In the tail cone of a 14 kg drone, a pair of lengthwise members ties the rear landing leg, two tail sockets and the rear wall together and sets their spacing. We need 400 a year.

Stations are measured aft from the nose, heights from the shell's parting plane.
- The front frame's rear face is at 904.5 and the rear wall's front face at 1,233. Both are 3 mm deep or more and can be slotted.
- The leg's socket, 22 mm wide, sits on the centreline just behind the front frame, between the two members.
- Tail sockets, 16 mm long, are centred at 1,033 and 1,140. Each has a 3 mm bulkhead against its front face and a crossbar to rest at height −11. They go in from above.
- The shell's floor is about 42 mm below the plane at the front and 30 mm at the rear.
- Leads and a cooling outlet share the space.
- A hard landing puts about 100 N on the leg.

The member's main job is to hold stations, so I want every position cut in one setting. Laser-cut 3 mm birch plywood does that without tooling, and one outline serves both sides.

The plate is 328.5 mm long between the front frame and the rear wall. A 20 mm tenon at the front and an 8 mm one at the rear each reach 3 mm into them. Two notches, 19.3 mm wide and open at the top, have their floors at −11. Each takes a 16 mm socket and its 3 mm bulkhead together, with 0.15 mm of epoxy at each end, so neither needs a jig.

The lower edge follows the shell and is bonded to it. That gives the plate its depth beside the leg, where the top edge stands at +17. Further aft it falls to −4, which leaves the cone open for leads. Three slotted holes take out weight between the joints.

The part in CadQuery (millimetres):

```python
"""Tail keel. Braces the rear leg, and sets the stations of both tail sockets, their bulkheads and the firewall."""

import math
import cadquery as cq

DATUM = 190  # the shell's parting plane above the ground the drone stands on
SHELL_WALL = 1.1  # fuselage, hatches and sills
BOND = 0.08
PLY = 3  # frames, ribs and spars
SEAT_GAP = 0.15  # epoxy each side of what is bonded into a cut or sintered seat
PLY_SLOT = PLY + 2 * SEAT_GAP
BLUNT = 0.3  # rounding of the trailing edges
BODY_ROWS = [(0, 0, 0), (60, 76, 52), (160, 113, 77), (300, 145, 90), (460, 156, 94), (620, 134, 87), (800, 105, 73), (960, 87, 59), (1120, 67, 47), (1270, 37, 31)]
BELLY_ROWS = [(0, 0.48), (400, 0.5), (700, 0.55), (1000, 0.75), (1270, 0.95)]  # depth of the belly over the crown
FLARE = 115  # size of the blend from body to wing
STRAKE, FILLET = 0.11, 0.2  # how tightly it curves at the leading and the trailing edge
ROOT_X = 240  # wing root seam
FRONT_PIN = (1033, 8, -80, 52, 50, 36)
REAR_PIN = (1140, 8, -80, 4, 43, 25)
TAIL_NOTCH_Z = -11
FIREWALL_Y = 1241
FIREWALL_T = 8
LEG_FRAME_Y = 903
TAIL_KEEL_TOP = ((930, 17), (1010, -4))  # the tail keels' top falls between these
TAIL_KEEL_TABS = ((-10, 20), (-23, 8))  # height and size of their tenons in the leg bulkhead and the firewall
SOCKET = (17.6, 22, 26)
TAIL_KEEL_X = SOCKET[1] / 2 + SEAT_GAP + PLY / 2  # the tail keels hold the rear socket between them


def cos(angle):
    return math.cos(math.radians(angle))


def tan(angle):
    return math.tan(math.radians(angle))


def faired(rows):
    """A smooth curve through (station, value) rows, straight beyond them."""
    xs, vs = zip(*rows)
    rates = [(b - a) / (q - p) for (p, a), (q, b) in zip(rows, rows[1:])]
    slopes = [(r * (c - b) + s * (b - a)) / (c - a) for r, s, a, b, c in zip(rates, rates[1:], xs, xs[1:], xs[2:])]
    slopes = [1.5 * rates[0] - slopes[0] / 2, *slopes, 1.5 * rates[-1] - slopes[-1] / 2]

    def value(x):
        k = sum(station <= x for station in xs) - 1
        if not 0 <= k < len(rates):
            k = max(k, 0)
            return vs[k] + slopes[k] * (x - xs[k])
        h = xs[k + 1] - xs[k]
        t = (x - xs[k]) / h
        return (1 - t) ** 2 * ((1 + 2 * t) * vs[k] + t * h * slopes[k]) + t * t * ((3 - 2 * t) * vs[k + 1] + (t - 1) * h * slopes[k + 1])

    return value


def aerofoil(y, front, rear, rise):
    """The NACA four-digit thickness law, rise x chord high."""
    chord, ahead, behind = rear - front, max(front - y, 0), max(y - rear, 0)
    s = min(max((y - front) / chord, 0), 1)
    high = rise * chord * (2.969 * s ** 0.5 - 1.26 * s - 3.516 * s ** 2 + 2.843 * s ** 3 - 1.036 * s ** 4)
    return high ** 2 + BLUNT * chord * s * (1 - s) - ((2.969 * rise) ** 2 * chord + BLUNT + STRAKE * ahead) * ahead - (BLUNT + FILLET * behind) * behind


class Panel:
    """A straight-tapered flying surface in its own frame: x out from the root, y aft, z up from the chord plane."""

    def __init__(self, front, rear, front_sweep, rear_sweep, rise, under):
        self.front = front  # leading edge at the root
        self.rear = rear  # trailing edge at the root
        self.front_sweep = front_sweep
        self.rear_sweep = rear_sweep
        self.rise = rise  # upper surface over the chord
        self.under = under  # lower surface over the upper

    def edges(self, x):
        return self.front + x * tan(self.front_sweep), self.rear + x * tan(self.rear_sweep)

    def __call__(self, x, y, side):
        return aerofoil(y, *self.edges(x), self.rise) * (1 if side > 0 else self.under ** 2)


WING = Panel(280, 677, 19.5, 7, 0.08, 0.5)
crown = faired([(y, top ** 2) for y, _, top in BODY_ROWS])
slimness = faired([(y, top / half if half else BODY_ROWS[1][2] / BODY_ROWS[1][1]) for y, half, top in BODY_ROWS])
belly = faired(BELLY_ROWS)


def fuselage(x, y, side):
    """An elliptical body that flares into the wing roots."""
    body, wing = crown(y) - (slimness(y) * x) ** 2, WING(abs(x) - ROOT_X, y, 1)
    both = max(body, wing) + max(1 - abs(body - wing) / FLARE ** 2, 0) ** 3 * FLARE ** 2 / 6
    return both if side > 0 else both * (WING.under + (belly(y) - WING.under) * (1 - (x / ROOT_X) ** 2) ** 2) ** 2


def normal(form, x, y, side):
    here, step = form(x, y, side), 0.01
    way = ((here - form(x + step, y, side)) / step, (here - form(x, y + step, side)) / step, side * 2 * math.sqrt(max(here, 0)))
    return [k / math.hypot(*way) for k in way]


def height(form, x, y, side, depth=0.0):
    """Distance from the parting to the surface that lies depth under the outside."""
    u = v = 0.0
    for _ in range(8 if depth else 0):
        nx, ny, _ = normal(form, x + u, y + v, side)
        u, v = depth * nx, depth * ny
    square = form(x + u, y + v, side)
    return math.sqrt(square) - math.sqrt(max(depth ** 2 - u * u - v * v, 0)) if square > 0 else -1.0


def spread(start, end, count):
    return [start + (end - start) * (1 - cos(180 * k / count)) / 2 for k in range(count + 1)]


def room(y, side):
    """Free height at y along the keel, under the skin."""
    return min(height(fuselage, TAIL_KEEL_X + t, y, side, SHELL_WALL + BOND) for t in (-PLY / 2, PLY / 2))


front, rear = LEG_FRAME_Y + PLY / 2, FIREWALL_Y - FIREWALL_T
(_, high), (_, low) = TAIL_KEEL_TOP
bottom = [(y, -room(y, -1)) for y in spread(front, rear, 24)]

keel = (
    cq.Workplane("XY")
    .spline(bottom, parameters=list(range(len(bottom))))
    .lineTo(rear, low)
    .lineTo(*TAIL_KEEL_TOP[1])
    .lineTo(*TAIL_KEEL_TOP[0])
    .lineTo(front, high)
    .close()
    .extrude(PLY / 2, both=True)
)

for y, (z, size) in zip((front, rear), TAIL_KEEL_TABS):
    keel = keel.union(cq.Workplane("XY", origin=(y, z, 0)).box(2 * PLY, size, PLY))

for pin in (FRONT_PIN, REAR_PIN):
    notch = cq.Workplane("XY", origin=(pin[0] - PLY / 2, TAIL_NOTCH_Z, 0)).box(
        PLY_SLOT + 2 * pin[1], DATUM, 2 * PLY, centered=(True, False, True)
    )
    keel = keel.cut(notch)

for y, z, long, size in ((972, -18, 60, 22), (1087, -22, 70, 20), (1188, -20, 56, 16)):
    keel = keel.cut(cq.Workplane("XY", origin=(y, z, 0)).slot2D(long, size).extrude(PLY, both=True))

result = keel
```
